- Needed: 3,000 a year, for a 1 mg laboratory balance.
- It carries the pan's load from the pan axis forward to the weigh cell's load receiver.
- Datum: the pan axis, and the receiver's top face as height 0.
- Receiver: its top runs from 36 to 50 mm in front of the axis, with two M3 threads 43 mm in front, 11 mm apart.
- Pan side: a brass sleeve with an 11.04 mm shank stands on the axis and enters from below; under it the sleeve is 12 mm across.
- Room: the cell's guides lie 2 mm below height 0; a cover is 8 mm above it; a circuit board's edge is 14 mm behind the axis.
- Load: 6.1 N in use, up to 35 mm off the axis each way; at the very worst 50 N, 70 mm off it, when someone leans on the pan's edge.
- It mustn't be magnetic, and must not sag visibly in the reading.

A plain bar is enough: aluminium 6061-T6 flat stock, 20 x 5 mm, sawn to 60 mm. It isn't magnetic, and only three holes need work.

The worst load acts 36 + 70 = 106 mm beyond the receiver's edge. The stress there is 50 × 106 / (20 × 5² / 6) = 64 MPa, about a quarter of what the alloy stands. Beside the sleeve's hole only 9 mm of width is left, and the load acts 70 mm away: 50 × 70 / (9 × 5² / 6) = 93 MPa, about a third, which still holds. With 6.1 N on the axis the bar bends 0.007 mm.

The 5 mm thickness leaves 3 mm under the cover, enough for low button-head screws. The bar ends 10 mm behind the axis, 4 mm short of the board.

The sleeve's hole is reamed to 11 mm, which gives a press fit of 0.04 mm, and 4.5 mm of metal remains beside it and at the end. The two screw holes are 3.4 mm.

CAD program (FreeCAD, mm):

```python
"""Load arm."""

import FreeCAD as App
import Part
from FreeCAD import Vector


def pair(x, *rest):
    return [(x, *rest), (-x, *rest)]


CELL_FRONT = -50
ARM_SCREWS = pair(5.5, -43)
ARM_W = 20
ARM_T = 5
ARM_END = 10
SLEEVE_SEAT = 11

arm = Part.makeBox(ARM_W, ARM_END - CELL_FRONT, ARM_T, Vector(-ARM_W / 2, CELL_FRONT, 0))

# drill
holes = [Part.makeCylinder(3.4 / 2, ARM_T, Vector(x, y, 0)) for x, y in ARM_SCREWS]
# ream
holes.append(Part.makeCylinder(SLEEVE_SEAT / 2, ARM_T))

result = arm.cut(holes)
Part.show(result)
```
